Two of these levers, one a side, open and close a robot's gripper; that is 2,000 a year. Take the pivot as datum, x outward across the hand and z towards the fingertips.

The pivot is a fixed 4 mm pin. A finger, 14.6 mm wide, hangs on another 4 mm pin 55 mm away. With the jaws open the line between them is 13° above x; closed, it is at 92°.

A nut drives the lever. It is 14.6 mm wide, and its 3 mm pin sticks out on both sides, 22 mm over all. The pin moves straight along z at x = −9.5 mm, from z = +5.5 with the jaws open to −10.9 when closed. It pushes each lever with up to 345 N. The hand's slot is 23 mm wide. The mechanism lies open to dust, with grease on the sliding faces.

The nut's pin runs straight while the lever swings, so it needs a slot. I give the lever a fork at 137° to its long arm. Between 9.5 and 14.5 mm from the pivot the pin slides in it, with 0.03 mm of play.

Nut and finger both sit in the middle, so the lever is 22 mm wide with two 3.5 mm cheeks, 15 mm apart. A web, pocketed down to a 2 mm floor, joins them along the arm, and a 2.5 mm cross pin stiffens them near the pivot.

The fork's prongs are the weak spot. Closed, the fork in each cheek takes 345 / cos 49° / 2 = 263 N, 6 mm from the prongs' roots. On a prong 3.2 × 3.5 mm that is about 260 MPa. 6061 would be close to its yield; 7075 bears nearly twice that.

It is milled: outline and holes from the side, channel from the top. Hard anodising protects the slot from wear.

CAD program (CadQuery, mm):

```python
"""Outer link."""

from math import cos, radians, sin
import cadquery as cq

PRESS = 0.02
LINK_L = 55
LINK_Y = 11
CHEEK_Y = 7.5
PIN_D = 4
PIN_PLAY = 0.02
SLOT_PLAY = 0.03
OUTER_SIDES, OUTER_WEB, OUTER_POCKETS, STAY, STAY_D = (-6.5, 4.5), (16, 46), ((18, 34), (36, 44)), (12.5, 0), 2.5
CUTTER_R = 2.2
FORK_ANGLE, FORK_SLOT, FORK_L, FORK_W, NUT_PIN_D = 137, 8.5, 16.5, 9.5, 3


def polar(r, angle):
    return (r * cos(radians(angle)), r * sin(radians(angle)))


def cross_bore(x, z, d):
    """A pin through the whole width of the link."""
    return cq.Workplane("XZ").center(x, z).circle(d / 2).extrude(LINK_Y, both=True)


def link_pockets(body, spans, floor):
    """Cuts between the cheeks of the link, from floor upward."""
    for x0, x1 in spans:
        pocket = (
            cq.Workplane("XY", origin=((x0 + x1) / 2, 0, floor))
            .rect(x1 - x0, 2 * CHEEK_Y)
            .extrude(40)
            .edges("|Z")
            .fillet(CUTTER_R)
        )
        body = body.cut(pocket)
    return body


LINK_EYES = ((0, PIN_D + PIN_PLAY), (LINK_L, PIN_D))  # for a dowel, and for a hinge pin that is under size


def link_eyes(body):
    for x, d in LINK_EYES:
        body = body.cut(cross_bore(x, 0, d))
    return body


def outer_link_blank():
    """The link along x from its pivot, and the fork that the nut's pin runs in."""
    (low, high), (u, v) = OUTER_SIDES, polar(1, FORK_ANGLE)
    prongs = [(FORK_L * u + half * v, FORK_L * v - half * u) for half in (FORK_W / 2, -FORK_W / 2)]
    blank = (
        cq.Workplane("XZ")
        .polyline([
            (LINK_L + 5, low),
            (LINK_L + 5, high),
            ((high * u + FORK_W / 2) / v, high),
            *prongs,
            ((low * u - FORK_W / 2) / v, low),
        ])
        .close()
        .extrude(LINK_Y, both=True)
        .edges("|Y")
        .filter(lambda edge: edge.Center().x > 0)
        .fillet(3.5)
    )
    slot_d = NUT_PIN_D + SLOT_PLAY
    slot = (
        cq.Workplane("XZ")
        .center(*polar(FORK_SLOT + 10, FORK_ANGLE))
        .slot2D(20 + slot_d, slot_d, FORK_ANGLE)
        .extrude(LINK_Y, both=True)
    )
    return blank.cut(slot)


link = outer_link_blank()
link = link_pockets(link, [(-25, OUTER_WEB[0]), (OUTER_WEB[1], LINK_L + 15)], OUTER_SIDES[0])
link = link_pockets(link, OUTER_POCKETS, OUTER_SIDES[0] + 2)
link = link_eyes(link)
link = link.cut(cross_bore(*STAY, STAY_D - PRESS))

result = link
```
